This part holds the top of an ATV's steering column and the servo that turns it. The datum is the column's axis, square to two parallel 25 mm frame tubes whose centres lie 100 mm to each side; the part rests on top of them. The tubes are straight from about 8 mm ahead of the axis rearward. The 25 mm column runs in a plastic bush 32 mm outside. The servo hangs below, 80 mm behind the column, with a 40 mm spigot and four M5 threads on a 52 mm circle at 45°. Gears above link the two, with up to 2.1 kN between their teeth. A gear cover is held by two M5 screws 48 mm behind the axis and 66 mm to each side. Five a year, used outdoors.

The gears set the main demand: column and servo must keep their 80 mm distance under 2.1 kN. One flat plate carries both, so no joint lies between them. It is 6.35 mm mild steel, cut by laser and welded to the frame tubes.

The plate is 224 mm wide, which puts its edges 12 mm past the tubes' centres and leaves a place for the weld. It touches each tube over about 140 mm. The front corners are cut back so that the welds start on the straight part of the tubes, while a narrower nose reaches 32 mm ahead to surround the bush.

The 32 mm bush seat is bored, since a laser edge is too rough for a press fit. The servo's hole is 40.3 mm, close enough to centre its spigot. Its screws pass through 5.5 mm holes from above, and the cover's two holes are tapped M5.

The model, in CadQuery:

```python
"""Steering plate."""

import cadquery as cq

THICK = 6.35
CLEAR = {3: 3.4, 4: 4.5, 5: 5.5, 6: 6.6, 8: 9, 10: 10.5}  # clearance holes

SERVO_GAP = 80
COLUMN_BUSH_SEAT = 32
GEAR_GUARD_SCREWS = [(48, -66), (48, 66)]

part = (
    cq.Workplane("XY")
    .polyline([(-32, 40), (0, 112), (135, 112), (135, -112), (0, -112), (-32, -40)])
    .close()
    .extrude(THICK)
)
part = part.edges("|Z and (not <X)").fillet(8)
part = part.edges("|Z and <X").fillet(10)

part = part.faces(">Z").workplane(origin=(0, 0, 0)).hole(COLUMN_BUSH_SEAT)
part = part.faces(">Z").workplane(origin=(SERVO_GAP, 0, 0)).hole(40.3)
part = (
    part.faces(">Z")
    .workplane(origin=(SERVO_GAP, 0, 0))
    .polarArray(52 / 2, 45, 360, 4)
    .hole(CLEAR[5])
)
part = part.faces(">Z").workplane(origin=(0, 0, 0)).pushPoints(GEAR_GUARD_SCREWS).hole(5)

result = part
```
